A valve needs its type data and port diagram where a fitter sees them from above. 20,000 a year.

- It lies on the body's flat top, 92 x 70 mm, and may cover all of it.
- Positions from the centre of that face, in mm: four mounting screws pass down 11 mm counterbores at x −29.5 and 24.5, y −26 and 20.
- A bleed plug at (31, −3) seals on the body itself with an 11.5 mm washer under a 12 mm head. Nothing may lie under that washer.
- Two 3 mm drive rivets, 6 mm long with 5.4 mm heads, hold it at (9, −26) and (9, 20).
- It must stay legible in an oily workshop and cost little.

Every opening is round and goes straight through, so one compound die can pierce and blank the plate. I choose 0.8 mm aluminium 5052-H32: it doesn't rust, takes print, and leaves 5.2 mm of each rivet in the body.

The plate covers the full 92 x 70 mm top, which gives the most room for text and diagram. Its corners have a 1 mm radius.

The screw holes are 11 mm like the counterbores, so the screw heads pass. Round the bleed plug the hole is 15 mm, 1.75 mm clear of the washer all round, and the washer seals on iron. Rivet holes of 3.2 mm give the 3 mm shanks some play, and the 5.4 mm heads still cover them.

The part in FreeCAD (millimetres):

```python
"""Nameplate."""

import FreeCAD as App
import Part
from FreeCAD import Vector

PLAY = 0.2  # clearance of loose holes
BODY_L = 92
BODY_W = 70
FACE_X, FACE_Y, BOLT_DX, BOLT_DY = -2.5, -3, 54, 46
BOLTS = [(FACE_X + i * BOLT_DX / 2, FACE_Y + j * BOLT_DY / 2) for i, j in ((-1, -1), (1, -1), (1, 1), (-1, 1))]
BOLT_HEAD_D = 11
BLEED_AT = (31, FACE_Y)
RIVETS = [(9, FACE_Y + j * BOLT_DY / 2) for j in (-1, 1)]
RIVET_D = 3
PLATE_T, PLATE_R, PLATE_HOLES = 0.8, 1, [(BOLTS, BOLT_HEAD_D), ([BLEED_AT], 15), (RIVETS, RIVET_D + PLAY)]

plate = Part.makeBox(BODY_L, BODY_W, PLATE_T, Vector(-BODY_L / 2, -BODY_W / 2, 0))
corners = [e for e in plate.Edges if e.BoundBox.ZLength > PLATE_T / 2]
plate = plate.makeFillet(PLATE_R, corners)

for places, d in PLATE_HOLES:
    for x, y in places:
        plate = plate.cut(Part.makeCylinder(d / 2, PLATE_T + 2, Vector(x, y, -1)))

result = plate
Part.show(result)
```
